- Needed: the structure that joins a camera's pan drive to its tilting head, 4,000 a year.
- Datum: pan axis, x forward, y toward the arm, z from the table.
- Pan spindle: flange face at z 46, spigot 17 mm, four M3 on a 29 mm circle. A code ring, 50 x 65 x 1.5, hangs round it.
- Tilt spindle: 26 mm flange seated at y 62.5, z 132; spigot 13 mm, four M3 on a 20.5 mm circle.
- Stops at 3° past travel: pan ±160°, against a fixed 5.6 mm post at radius 45.5, 60° from x toward y when facing front, top z 43.8; tilt 30° down to 90° up, against a 14° wide finger, on top when level, at radius 20.1 to 23.2, ending at y 59.5.
- Three leads, up to 2.5 mm thick, climb from pan to tilt; two of them go on through the tilt spindle.
- Covers leave 48 mm width and y 57 to 66.8 above z 100 (to y 55 near the tilt axis), then curve inward to a 98.6 mm platter.
- Tilt encoder board: back face at y 60.4, two M2 at radius 21.7 from the tilt axis, 24° above and 70° below x. The socket on its back, 8 mm wide and 2.9 high, is centred at x 15.8 and opens downward at z 118.8.
- Two flat lead clamps, 8.4 mm inside, one M2 each: at x -8, z 104 on the upright's back, and at x 8, y 17 on the hub.
- Screws of 2.2 mm hold the inner cover at x ±16, z 103, the outer cover at x ±16.5, z 51.2, and the platter from below at radius 43, 15°, 165° and 270° from x toward y. The outer cover's top has a spigot in a 6 mm rubber bush at x 0, z 150.
- Load: 100 N down at y 0, so 6.25 N m at the tilt seat.

Hub plate and upright form one A380 die casting, so no joint sits at the foot, where the bending turns into the hub. Slides form the two faces of the arm. Only the two flange seats, the code ring's seat and the holes are machined. The leads' keyhole at the tilt seat, the pocket for the encoder's socket, the recesses for the clamp and the tilt bolts, and the hub's rim have 2° of draft, as walls parallel to the pull would drag on the die. The openings widen from their floor or narrow end, so the web behind them keeps its thickness.

The upright is a channel. Below the tilt seat its web is 4.9 mm thick on either side of the leads' duct, but only 1.9 mm in the clamp's recess and 2.9 mm behind the pocket for the encoder's socket, which falls to 1 mm at the pocket's outer edge, where the back is bevelled. I estimate 115 MPa below the seat under the hand and 140 at the worst corner, against a yield of 160, so this must be tested. Four gussets tie the foot to the 2 mm hub plate, which thickens to a machined pad round the spindle. A low register on that pad centres the code ring.

The two leads for the tilt spindle lie in an open duct in the back, 6 mm wide and 3 mm deep, and pass through a window in the foot. The third runs up inside the channel. The stops are cast on: one lug under the hub, reaching down to z 40 beside the post, and two beside the tilt seat. All leave room for rubber pads.

The part in build123d (millimetres):

```python
"""Arm frame. Hub plate and channel in one die casting."""

import functools
import math
from collections import namedtuple
from build123d import *

PAN_TRAVEL, TILT_DOWN, TILT_UP = 160, 30, 90
OVERRUN = 3  # degrees from the end of travel to the hard stop
AXIS_Z = 132  # tilt axis above the floor
WALL = 2  # covers and head shells
SEAM = 0.4  # gap between the frame's back and the outer cover
Screw = namedtuple("Screw", "d length head high point")
BUTTON = Screw(3, 6, 5.7, 1.65, 0)  # ISO 7380
COVER_SCREW = Screw(2.2, 7, 4, 1.6, 0)
CLEAR = {2: 2.2, 2.2: 2.5, 2.9: 3.3, 3: 3.4}  # clearance holes
STATOR_BOND = 0.05
PAN_RING = (50, 65)
CLAMP_W = 8.4
CLAMP_T = 1
CLAMP_L = 6
CLAMP_REACH = 8
PAD_T = 1.5
BUSH_D = 6
SIGNAL_D = 2.4
LEAD = 0.3  # lead-in chamfer
LEG_R = 45.5
PAN_SPIGOT_D = 17
PAN_PCD = 29
STOP_AT = 150
STOP_D = 5.6
LUG_W = 3.6
LUG_Z = 40
PLATTER_Z = 54.5
PLATTER_SCREW_R, PLATTER_SCREW_AT = 43, (15, 165, 270)
ARM_Y = 55
ARM_HALF = 27.5
KNEE_Z, KNEE_R = 99.6, 50  # where the arm starts to curve in, and the radius of its inner face
ARM_SEAM = 4.5
ARM_DRAFT = 1.5
DISH = 1.2
ARM_ROWS = [(0, 8.8, 15), (8, 8.8, 14.9), (16, 8.7, 14.5), (24, 8.5, 13.9), (32, 8.2, 13.1), (40, 7.8, 12), (48, 7.4, 10.9), (56, 7.2, 10.5), (64, 7.2, 10.5)]
FOOT_Y = 30
INNER_SCREW = (16, 103)
FOOT_SCREW = (16.5, 51.2)
PIN_AT = (0, 150)
HUB_R, HUB_SEAT, HUB_Z, HUB_TOP, HUB_PAD_R, HUB_FLAT = 48, 46, 46.5, 48.5, 35, 47.3
REGISTER, REGISTER_H = (PAN_RING[0] - 5, PAN_RING[0] - STATOR_BOND), 0.6  # it centres the code ring
FRAME_HALF, FRAME_BEVEL, FLANGE_W, FRAME_WEB = 23.8, 6, 3.8, 4.6
FRAME_FACE, FRAME_TOP_FACE, WEB_DEPTH, INNER_SCREW_DEPTH, SCREW_DEPTH, FRAME_BACK = 2.4, 5.4, 6.5, 9, 10, 11.4
GROOVE_HALF, GROOVE_DEPTH = 7, 4.9  # the encoder lead's groove inside the knee
FLANGE_RAMP, FRAME_RIM = (101, 118), 5.7  # between these heights the channel's flanges run out into a low rim
DUCT_W, DUCT_SUNK, FOOT_WINDOW_W, FOOT_WINDOW_Z = 6, 3, 9, 70  # the head's two leads lie in the frame's back, and pass through its foot
FRAME_FOOT, GUSSET_HALF, GUSSET_T, GUSSET_Z, GUSSET_Y = (36, 38), 23, 3.5, 53, -12
INNER_GUSSET, INNER_GUSSET_Y = (11.6, 14), 14
SEAT_DEPTH, SEAT_D, CABLE_SLOT, SLOT_END, BUSH_HOLE = 7.5, 27, 7, 14, 6.1
HUB_CLAMP_Y, HUB_CLAMP_Z, ARM_CLAMP_Z = 17, 49.3, 104
TILT_STOP_R, TILT_STOP_SPAN, TILT_STOP_HIGH = 21.7, 11, 4.2
TILT_READER_SCREWS, TILT_READER_SOCKET = [(21.7, 24), (21.7, -70)], (15.8, -13.2)
PLUG_POCKET, PLUG_POCKET_DEPTH, PLUG_LANE_END = (9, 11.6), 8.5, (12.4, 108.5)  # a blind pocket for the encoder's socket, and its lead's way out
RELIEF_AT, RELIEF_D = (12.4, -10), 7  # it leaves no thin ridge between that pocket and the spindle's seat
FINGER_HALF = 7
TILT_SPIGOT_D = 13
TILT_PCD = 20.5
UP = (Align.CENTER, Align.CENTER, Align.MIN)


def tan(degrees):
    return math.tan(math.radians(degrees))


def polar(r, degrees):
    return (r * math.cos(math.radians(degrees)), r * math.sin(math.radians(degrees)))


def both_sides(at):
    return [at, (-at[0], at[1])]


def outline(corners, plane=Plane.XY):
    """A closed face. A third number makes the side that arrives there an arc of that radius, bulging left."""
    with BuildSketch(plane) as sketch:
        with BuildLine():
            for a, b in zip(corners, [*corners[1:], corners[0]]):
                if len(b) == 3:
                    RadiusArc(a[:2], b[:2], b[2])
                else:
                    Line(a[:2], b)
        make_face()
    return sketch.sketch


def turned(corners, axis=Axis.Z):
    """A body of revolution from its (radius, height) profile."""
    plane = Plane(origin=(0, 0, 0), x_dir=(0, 1, 0), z_dir=(0, 0, -1)) if axis == Axis.X else Plane.XY if axis == Axis.Y else Plane.XZ
    with BuildPart() as body:
        revolve(outline(corners, plane), axis)
    return body.part


def peg(d, start, end, draft=1.0, axis=Axis.Z):
    """A boss or core pin, d across at its tip (end), that widens toward its root (start)."""
    return turned([(0, start), (d / 2 + abs(end - start) * tan(draft), start), (d / 2, end), (0, end)], axis)


def rod(d, start, end, axis=Axis.Z):
    return peg(d, start, end, 0, axis)


def rib(x0, x1, t, start, end, draft=1.0, y=0.0):
    """A rib or pad from x0 to x1, t thick at its tip (end), that widens toward its root (start)."""
    grow = 2 * abs(end - start) * tan(draft)
    with BuildPart() as body:
        for z, more in ((start, grow), (end, 0)):
            with BuildSketch(Plane.XY.offset(z)):
                with Locations(((x0 + x1) / 2, y)):
                    Rectangle(abs(x1 - x0) + more, t + more)
        loft(ruled=True)
    return body.part


def sector(radii, start, end):
    """A piece of a ring, between two angles."""
    inner, outer = radii
    return outline([(*polar(inner, start), inner), polar(outer, start), (*polar(outer, end), -outer), polar(inner, end)])


def arc_lug(radii, start, end, root, tip):
    """A piece of a ring that widens by a degree all round from its tip to its root."""
    (inner, outer), grow = radii, abs(tip - root) * tan(1)
    turn = math.degrees(2 * grow / (inner + outer))
    with BuildPart() as lug:
        loft([Pos(0, 0, root) * sector((inner - grow, outer + grow), start - turn, end + turn), Pos(0, 0, tip) * sector(radii, start, end)], ruled=True)
    return lug.part


def arm_plane(angle=0.0, z=KNEE_Z):
    """A section of the arm: x across it, y the depth."""
    c, s = polar(1, angle)
    return Plane(origin=(0, ARM_Y - KNEE_R + KNEE_R * c, z - KNEE_R * s), x_dir=(1, 0, 0), z_dir=(0, s, c))


def mirrored(half):
    """The whole of a section from its right half, which starts and ends on the middle line."""
    left = [(-a[0], a[1], *b[2:]) for a, b in zip(half[-2:0:-1], half[:1:-1])]
    if len(half[-1]) == 3:  # one arc across the middle
        return [*half[1:-1], *left]
    return [*half[1:-1], left[0][:2], *left[1:]]


def along_arm(half):
    """A section run round the arm's top, down its straight and through the knee. half: its corners, or a function that gives them for a row."""
    first = half(*ARM_ROWS[0][1:]) if callable(half) else half
    with BuildPart() as body:
        extrude(outline(mirrored(first), arm_plane()), AXIS_Z - KNEE_Z, dir=(0, 0, 1))
        revolve(outline(first, arm_plane(z=AXIS_Z)), Axis((0, 0, AXIS_Z), (0, -1, 0)), 180)
        if callable(half):
            loft([outline(mirrored(half(edge, band)), arm_plane(angle)) for angle, edge, band in ARM_ROWS])
        else:
            revolve(outline(mirrored(half), arm_plane()), Axis((0, ARM_Y - KNEE_R, KNEE_Z), (-1, 0, 0)), 80)
    return body.part


def arm_sides(half_width, start, end, widest=ARM_SEAM, edge=0.0):
    """The arm's two sides and its round top between two depths, drafted both ways from the parting; edge rounds them at the start."""
    at = lambda depth: (half_width - abs(depth - widest) * tan(ARM_DRAFT), depth)
    first = [(at(start)[0] - edge, start), (*at(start + edge * (1 - tan(ARM_DRAFT))), -edge)] if edge else [at(start)]
    return along_arm([(0, start), *first, *([at(widest)] if start < widest < end else []), at(end), (0, end)])


TILT_READER_HOLES = [polar(*at) for at in TILT_READER_SCREWS]


def make_ring(bore, outside, high):
    with BuildPart() as ring:
        Cylinder(outside / 2, high, align=UP)
        Cylinder(bore / 2, high, align=UP, mode=Mode.SUBTRACT)
    return ring.part


STOCK = 0.4  # left on a die casting's faces that are machined
PAN_BOLTS = [polar(PAN_PCD / 2, 45 + 90 * k) for k in range(4)]


def bored_seat(d, mouth, floor):
    """A bore with a lead-in at its mouth."""
    lead = math.copysign(LEAD, floor - mouth)
    return turned([(0, mouth), (d / 2 + LEAD, mouth), (d / 2, mouth + lead), (d / 2, floor), (0, floor)])


TILT_BOLTS = [polar(TILT_PCD / 2, 45 + 90 * k) for k in range(4)]
LUG_HALF = 180 - PAN_TRAVEL - OVERRUN - math.degrees((STOP_D / 2 + PAD_T) / LEG_R)
PAN_LUG = (STOP_AT + 90 - LUG_HALF, STOP_AT + 90 + LUG_HALF)
TILT_CLEAR = OVERRUN + FINGER_HALF + math.degrees(PAD_T / TILT_STOP_R)
TILT_STOPS = [(90 - TILT_DOWN - TILT_CLEAR, 1), (90 + TILT_UP + TILT_CLEAR, -1)]
TOP_FACE = Pos(0, ARM_Y + FRAME_TOP_FACE, AXIS_Z) * Rot(90, 0, 0)  # on the frame's bosses, with z toward the head
PLATTER_SCREWS = [polar(PLATTER_SCREW_R, angle) for angle in PLATTER_SCREW_AT]


def on_arm(points, z=AXIS_Z):
    """Places on the arm's inner face, for features that are built along y by their depth."""
    return Locations([(x, ARM_Y, z + up) for x, up in points])


def frame_back(band):
    return band - DISH - WALL - SEAM


def frame_channel():
    """With the duct in its back."""

    def half(edge, band):
        back, duct = frame_back(band), DUCT_W / 2
        return [(0, 1), (FRAME_HALF + 0.05, 1), (FRAME_HALF - 0.2, edge - 1.4), (FRAME_HALF - FRAME_BEVEL, back), (duct + 0.3, back), (duct, back - DUCT_SUNK), (0, back - DUCT_SUNK)]

    return along_arm(half)


def frame_floor(band):
    """The channel's floor leaves the encoder's lead room behind the inner cover."""
    return min(WEB_DEPTH, max(frame_back(band) - FRAME_WEB, GROOVE_DEPTH))


def frame_pocket():
    """Where the arm grows thin, the flanges widen and leave only a groove."""
    wide, near = FRAME_HALF - FLANGE_W, FRAME_FOOT[0]
    with BuildPart() as pocket:
        add(along_arm(lambda edge, band: [(0, 0), (wide, 0), (wide - 0.4, frame_floor(band) - 1), (wide - 1.4, frame_floor(band)), (0, frame_floor(band))]))
        split(bisect_by=Plane.XZ.offset(1 - near), keep=Keep.BOTTOM)
        for side in (1, -1):
            split(bisect_by=Plane((side * GROOVE_HALF, near, PLATTER_Z), z_dir=(side, -1, -tan(3))), keep=Keep.BOTTOM)
    return pocket.part


def frame_top_cut():
    """Room for the encoder board and the stop finger."""
    (low, high), top = FLANGE_RAMP, AXIS_Z + ARM_HALF
    side = [(ARM_Y, low), (ARM_Y + FRAME_FACE, low), (ARM_Y + FRAME_RIM, high), (ARM_Y + FRAME_RIM, top), (ARM_Y, top)]
    with BuildPart() as room:
        extrude(outline(side, Plane.YZ), ARM_HALF, both=True)
    return room.part


def frame_recesses():
    """In the back, for the heads of the flange's and the inner cover's screws and for the cable clamp."""
    wide, near, far = 2 * TILT_BOLTS[0][0] + BUTTON.head + 0.8, CLAMP_W / 2 + CLAMP_T + 0.8, CLAMP_REACH + 3.3
    with BuildPart() as recesses:
        for depth, at, size, corner in ((SCREW_DEPTH, [(0, AXIS_Z)], (wide, wide), 3), (FRAME_BACK - DUCT_SUNK, [((near - far) / 2, ARM_CLAMP_Z)], (near + far, CLAMP_L + 1.4), 1.5)):
            with BuildSketch(Plane.XZ.offset(-ARM_Y - depth)):
                with Locations(at):
                    RectangleRounded(*size, corner)
            extrude(amount=depth - FRAME_BACK - 1, taper=-2)
        with on_arm(both_sides(INNER_SCREW), 0):
            add(peg(COVER_SCREW.head + 0.6, FRAME_BACK + 1, INNER_SCREW_DEPTH, 3, Axis.Y))
    return recesses.part


def foot_window():
    """The head's leads pass from the duct onto the hub."""
    start = FRAME_FOOT[0] - 0.5
    with BuildPart() as window:
        with BuildSketch(Plane.XZ.offset(-start)):
            with Locations((0, HUB_TOP)):
                RectangleRounded(FOOT_WINDOW_W, FOOT_WINDOW_Z - HUB_TOP, 3, align=(Align.CENTER, Align.MIN))
        extrude(amount=start - ARM_Y - FRAME_BACK, taper=-1)
    return window.part


def between_gussets():
    """What the upper die clears between the hub's four gussets."""
    near, lean, outer = FRAME_FOOT[0], (HUB_Z - FOOT_SCREW[1]) * tan(1), GUSSET_HALF - GUSSET_T
    lanes = [(-outer, outer, INNER_GUSSET_Y), (-INNER_GUSSET[0], INNER_GUSSET[0], near), (INNER_GUSSET[1], outer, near), (-outer, -INNER_GUSSET[1], near)]
    return [rib(x0, x1, 2 * y, GUSSET_Z + 8, HUB_Z, 1, y=lean) for x0, x1, y in lanes]


def spindle_window():
    """The leads leave the tilt spindle through this keyhole, which the spindle's flange bridges."""
    with BuildPart() as window:  # it widens toward the back for draft
        with BuildSketch(Plane.XZ.offset(1 - ARM_Y - WEB_DEPTH)):
            with Locations((0, AXIS_Z - SLOT_END / 2)):
                RectangleRounded(CABLE_SLOT, SLOT_END, 3)
        extrude(amount=WEB_DEPTH - FRAME_BACK - 2, taper=-2)
        with on_arm([(0, 0)]):
            add(peg(TILT_SPIGOT_D - 2 * STOCK - 0.2, FRAME_BACK + 1, WEB_DEPTH - 1, 2, Axis.Y))
    return window.part


def plug_pocket():
    """The socket's room and its lead's lane, which both widen from the floor for draft."""
    x, mouth = TILT_READER_SOCKET
    wide, high = PLUG_POCKET
    with BuildPart() as pocket:
        for lane in (False, True):
            for depth in (PLUG_POCKET_DEPTH, FRAME_FACE):
                grow = 2 * (PLUG_POCKET_DEPTH - depth) * tan(2)
                with BuildSketch(Plane.XZ.offset(-ARM_Y - depth)):
                    if lane:
                        SlotCenterPoint((Vector(x, AXIS_Z + mouth - 3) + Vector(PLUG_LANE_END)) / 2, PLUG_LANE_END, SIGNAL_D + 2 + grow)
                    else:
                        with Locations((x, AXIS_Z + mouth - 1)):
                            RectangleRounded(wide + grow, high + grow, 1.2 + grow / 2)
            loft(ruled=True)
    return pocket.part


@functools.cache
def arm_frame_casting():
    near, far = FRAME_FOOT
    with BuildPart() as foot:
        add(rib(-GUSSET_HALF, GUSSET_HALF, 2 * far, HUB_TOP - 1, GUSSET_Z + 6, 1, y=GUSSET_Y + far))
        split(bisect_by=Plane.XZ.offset(-far))
    with BuildPart() as frame:
        add(frame_channel())
        split(bisect_by=Plane((0, near + 0.4, HUB_TOP), z_dir=(0, 1, -tan(2))))
        add(foot.part)
        add(frame_pocket(), mode=Mode.SUBTRACT)
        with BuildPart(mode=Mode.SUBTRACT):  # all that the inner cover and the platter need
            add(arm_sides(ARM_HALF + 2, -30, FRAME_FACE, FRAME_FACE))
            with Locations((0, 0, GUSSET_Z)):
                Box(2 * ARM_HALF, 2 * FOOT_Y - 10, 20, align=UP)
            split(bisect_by=Plane.XY.offset(GUSSET_Z))
        for lane in between_gussets():
            add(lane, mode=Mode.SUBTRACT)
        add(frame_top_cut(), mode=Mode.SUBTRACT)
        with on_arm([(0, 0)]):
            add(peg(SEAT_D - STOCK, WEB_DEPTH - 1, SEAT_DEPTH - STOCK, 3, Axis.Y), mode=Mode.SUBTRACT)
        with on_arm(TILT_READER_HOLES):
            add(peg(3.8, WEB_DEPTH + 0.2, FRAME_TOP_FACE, 1.5, Axis.Y))
        with on_arm([(-CLAMP_REACH, ARM_CLAMP_Z)], 0):
            add(peg(5, WEB_DEPTH + 0.2, FRAME_TOP_FACE, 1.5, Axis.Y))
        with on_arm([PIN_AT], 0):
            add(peg(BUSH_D + 2.2, WEB_DEPTH + 0.2, FRAME_TOP_FACE, 1.5, Axis.Y))
        for face, way in TILT_STOPS:
            radii, ends = (TILT_STOP_R - LUG_W / 2, TILT_STOP_R + LUG_W / 2), sorted((face, face - way * TILT_STOP_SPAN))
            add(TOP_FACE * arc_lug(radii, *ends, FRAME_TOP_FACE - WEB_DEPTH - 0.2, TILT_STOP_HIGH))
        with on_arm([RELIEF_AT]):
            add(peg(RELIEF_D, WEB_DEPTH - 1, SEAT_DEPTH, 3, Axis.Y), mode=Mode.SUBTRACT)
        add(frame_recesses(), mode=Mode.SUBTRACT)
        add(plug_pocket(), mode=Mode.SUBTRACT)
        add(spindle_window(), mode=Mode.SUBTRACT)
        with BuildPart() as hub:
            add(peg(2 * HUB_R, HUB_Z, HUB_TOP, 2))  # the rim widens downward, as the upper die forms it
            split(bisect_by=Plane((0, far + 0.5, HUB_TOP), z_dir=(0, -1, -tan(2))))
            split(bisect_by=Plane((HUB_FLAT, 0, HUB_TOP), z_dir=(1, 0, tan(2))), keep=Keep.BOTTOM)  # a flat for the gate
            add(peg(2 * HUB_PAD_R - 1, HUB_Z, HUB_SEAT - REGISTER_H, 10))
            add(arc_lug((LEG_R - LUG_W / 2, LEG_R + LUG_W / 2), *PAN_LUG, HUB_Z + 0.5, LUG_Z))
            add(rib(-CLAMP_REACH + 1.5, CLAMP_REACH + 3, CLAMP_L + 0.6, HUB_TOP, HUB_CLAMP_Z, 10, y=HUB_CLAMP_Y))
        add(foot_window(), mode=Mode.SUBTRACT)
        add(peg(PAN_SPIGOT_D - 2 * STOCK - 0.2, HUB_SEAT - 1, HUB_TOP + 0.1, 2), mode=Mode.SUBTRACT)
    return frame.part


with BuildPart() as frame:
    add(arm_frame_casting())
    with Locations((0, 0, HUB_SEAT - 1)):  # faced for the flange and the code ring, with a register between
        add(make_ring(REGISTER[1], 2 * HUB_PAD_R + 2, 1), mode=Mode.SUBTRACT)
    add(rod(REGISTER[0], HUB_SEAT - 1, HUB_SEAT), mode=Mode.SUBTRACT)
    add(bored_seat(PAN_SPIGOT_D, HUB_SEAT, HUB_TOP), mode=Mode.SUBTRACT)
    for holes, d in ((PAN_BOLTS, CLEAR[3]), (PLATTER_SCREWS, CLEAR[2.2]), ([(CLAMP_REACH, HUB_CLAMP_Y)], 2)):
        with Locations(holes):
            add(rod(d, HUB_SEAT, HUB_CLAMP_Z), mode=Mode.SUBTRACT)
    with on_arm([(0, 0)]):
        add(rod(SEAT_D + 0.5, FRAME_TOP_FACE, SEAT_DEPTH, Axis.Y), mode=Mode.SUBTRACT)
        add(bored_seat(TILT_SPIGOT_D, SEAT_DEPTH, SCREW_DEPTH).rotate(Axis.X, -90), mode=Mode.SUBTRACT)
    for holes, z, d in ((TILT_BOLTS, AXIS_Z, CLEAR[3]), (TILT_READER_HOLES, AXIS_Z, 2), ([PIN_AT], 0, BUSH_HOLE),
                        (both_sides(INNER_SCREW), 0, CLEAR[2.2]), ([(-CLAMP_REACH, ARM_CLAMP_Z)], 0, 2)):
        with on_arm(holes, z):
            add(rod(d, FRAME_TOP_FACE, FRAME_BACK + 1, Axis.Y), mode=Mode.SUBTRACT)
    with Locations([(x, 0, z) for x, z in both_sides(FOOT_SCREW)]):
        add(rod(CLEAR[2.2], FRAME_FOOT[0] - 1, FRAME_FOOT[1] + 1, Axis.Y), mode=Mode.SUBTRACT)

result = frame.part
```
